The crossbeam of a wheel fork is a steel tube, 130 wide × 50 high × 2 mm, with 5 mm corner radii. We need the piece that finishes its open end. Take the tube's centre as datum.

An arm joined under the tube's last 32 mm brings up to 368 N upwards, and 80 N m that tries to rack the section. A flat removable cover with a foam gasket closes the end. Two M5 screws hold it from outside, 55 mm either side of the centre at mid-height.

With the cover off, a connector box 50 wide and 38 high must go in. So must four M8 cap screws with 13 mm heads, straight along the tube, at −36 and +10 across and 13 above and below the middle. Mud and spray strike it daily. Yearly need: 160.

An open tube end lets the arm push the section out of square, and its 2 mm edge is no seat for foam. A 4 mm steel plate, laser-cut to the tube's own outline and welded on, cures both.

The mouth in it is 90 × 40 mm with 10 mm corner radii. The M8 heads set that size. They reach 42.5 mm across and 19.5 up, so they pass with about 0.3 mm to spare at the corner. The connector box has 1 mm above and below.

What remains is a flat land, 5 mm wide along top and bottom and 20 at the sides. The side lands hold two 7 mm holes for M5 rivet nuts, with 6.5 mm of metal towards the mouth and as much towards the edge. The plate is powder coated with the welded fork.

CAD program (build123d, mm):

```python
"""Beam end."""

from build123d import *

LID_NUT_D = 7
BEAM_W = 130
BEAM_H = 50
BEAM_R = 5
BEAM_MOUTH = (90, 40, 10)
BEAM_END_T = 4
BEAM_COVER_SCREWS = [(-55, 0), (55, 0)]
CUT = Mode.SUBTRACT


def holes(points, d, plane=Plane.XY):
    with BuildSketch(plane) as sketch:
        with Locations(*points):
            Circle(d / 2)
    return sketch.sketch


thickness = BEAM_END_T
hole = LID_NUT_D
mouth = True

with BuildPart() as plate:
    with BuildSketch():
        RectangleRounded(BEAM_W, BEAM_H, BEAM_R)
        if mouth:
            RectangleRounded(*BEAM_MOUTH, mode=CUT)
    extrude(amount=thickness)
    extrude(holes(BEAM_COVER_SCREWS, hole), thickness, mode=CUT)

result = plate.part
```
